People will heave at the bow handle on our truck's hood, and the hood's front is only 2 mm sheet. Put something behind the sheet that spreads the pull, so it doesn't dent or crack round the screws.

The handle's two M6 screws are 128 apart, on a level line. They come from inside, with button heads 3.3 high. The flat of the hood's front runs from 65 below that line to about 40 above it. Behind the sheet there are 10 mm to the truck's frame when the hood is shut, and the screw heads need their share of that. Hood rests start 145 to either side of the middle. Allow a pull of 250 N. One per truck, 150 a year, indoors.

Spreading a pull over thin sheet takes a flat backing plate. With 10 mm behind the sheet, less 3.3 for the screw heads, 4 mm steel leaves 2.7 mm to the frame.

The plate is laser-cut from S235 and zinc plated. It is 178 x 60, which carries the clamping 25 mm past each screw lengthways and 30 mm up and down. That stays on the flat of the hood's front and well clear of the rests. One plate across both screws also keeps the sheet between them from buckling when someone pulls at one end of the handle.

The two holes are 6.6 mm, clear for M6. The corners are rounded to 6 mm, so they don't print through the sheet or cut a hand inside the hood.

CAD program (FreeCAD, mm):

```python
"""Handle plate. Backs the hood's skirt behind the handle."""

import FreeCAD as App
import Part
from FreeCAD import Vector

SIDES = (1, -1)  # right, left
CLEAR = {3: 3.4, 4: 4.5, 5: 5.5, 6: 6.6, 8: 9, 10: 11, 12: 13.5, 16: 17.5}  # ISO 273, medium
BRACKET = 4
HANDLE_SPAN = 128


def holes(shape, d, places):
    """Round holes through the plate."""
    for x, y in places:
        shape = shape.cut(Part.makeCylinder(d / 2, BRACKET + 2, Vector(x, y, -1)))
    return shape


length, width = HANDLE_SPAN + 50, 60
plate = Part.makeBox(length, width, BRACKET, Vector(-length / 2, -width / 2, 0))
corners = [e for e in plate.Edges if abs(e.BoundBox.ZLength - BRACKET) < 0.01]
plate = plate.makeFillet(6, corners)
plate = holes(plate, CLEAR[6], [(side * HANDLE_SPAN / 2, 0) for side in SIDES])

result = plate
Part.show(result)
```
